This rod opens and shuts the paint in an automatic spray gun, sliding up to 4 mm each time, as far as the gun's flow knob is set to let it. The datum is the nozzle's front plane, with distances rearward. The nozzle has a 1.2 mm orifice that ends in a sharp edge at 2.4, where a 60° cone opens behind it. From 47.9 to 53.1 the rod runs in a PTFE packing with a 2.95 mm hole that must hold solvent paint at 7 bar.

A piston takes its rear end in a 3 mm hole, from 65.2 to a floor at 90.2, and has two opposed M3 set screws at 85.9. A spring pushes it shut with up to 103 N. Paint left ahead of the seat would dry, so little should stay there. The gun maker needs 1,500 a year and sells rod and nozzle together as a spare.

The rod has to seal on a fine edge and slide in PTFE without wearing it, so it is 420 stainless, turned, hardened and ground. At 2.97 mm it is 0.02 tight in the packing and still enters the piston; the running surface is h6 with Ra 0.2.

The seat is a 30 degree cone. Its 15 degree slope is steeper than the friction angle of wet steel on steel, so it doesn't lock in the orifice. Ahead of it a pin of 0.8 to 0.9 mm fills much of the orifice and ends flush with the nozzle, which leaves little paint to dry. The pin also makes the flow uneven over the first 2.4 mm of lift.

The rod is 90.2 mm long and rests on the piston's floor. A neck of 2.4 mm, 3.2 wide, takes the set screws, so their burrs stay below the ground surface. At 103 N the neck carries 23 MPa.

CAD program (OpenSCAD, mm):

```openscad
// Needle.

$fn = 96;

// Length of a cone of that included angle, from diameter d down to small.
function cone(d, angle, small = 0) = (d - small) / 2 / tan(angle / 2);

EDGE = 0.3;  // broken edge
CAP_X = -30.2;
BOSS_H = 0.5;
TIP_X = CAP_X - BOSS_H;
ORIFICE = 1.2;
SEAT_X = 2.4;
PISTON_X = 45;
NEEDLE_END = 14.5;
NEEDLE_SCREW_X = 10.2;
NEEDLE_D = 2.97;
POINT_D = 0.8;
PIN_D = 0.9;
NECK_D = 2.4;
NECK_W = 3.2;
NEEDLE_ANGLE = 30;  // too blunt to lock in the seat
NEEDLE_L = PISTON_X + NEEDLE_END - TIP_X;
NECK_X = PISTON_X + NEEDLE_SCREW_X - TIP_X - NECK_W / 2;
NEEDLE_POINT = [
    [0, POINT_D],
    [SEAT_X - cone(ORIFICE, NEEDLE_ANGLE, PIN_D), PIN_D],
    [SEAT_X + cone(NEEDLE_D, NEEDLE_ANGLE, ORIFICE), NEEDLE_D]
];

// Shape turned about the x axis, from [x, diameter].
module turned(points) {
    rotate([0, 90, 0])
        rotate_extrude()
            polygon([for (p = points) [p[1] / 2, p[0]]]);
}

// The same for a shape that is closed on the axis.
module solid(points) {
    turned(concat([[points[0][0], 0]], points, [[points[len(points) - 1][0], 0]]));
}

module groove(x, width, root, outer = 40) {
    turned([[x, root], [x + width, root], [x + width, outer], [x, outer]]);
}

difference() {
    solid(concat(NEEDLE_POINT, [[NEEDLE_L - EDGE, NEEDLE_D], [NEEDLE_L, NEEDLE_D - 2 * EDGE]]));
    groove(NECK_X, NECK_W, NECK_D);  // for the piston's set screws
}
```
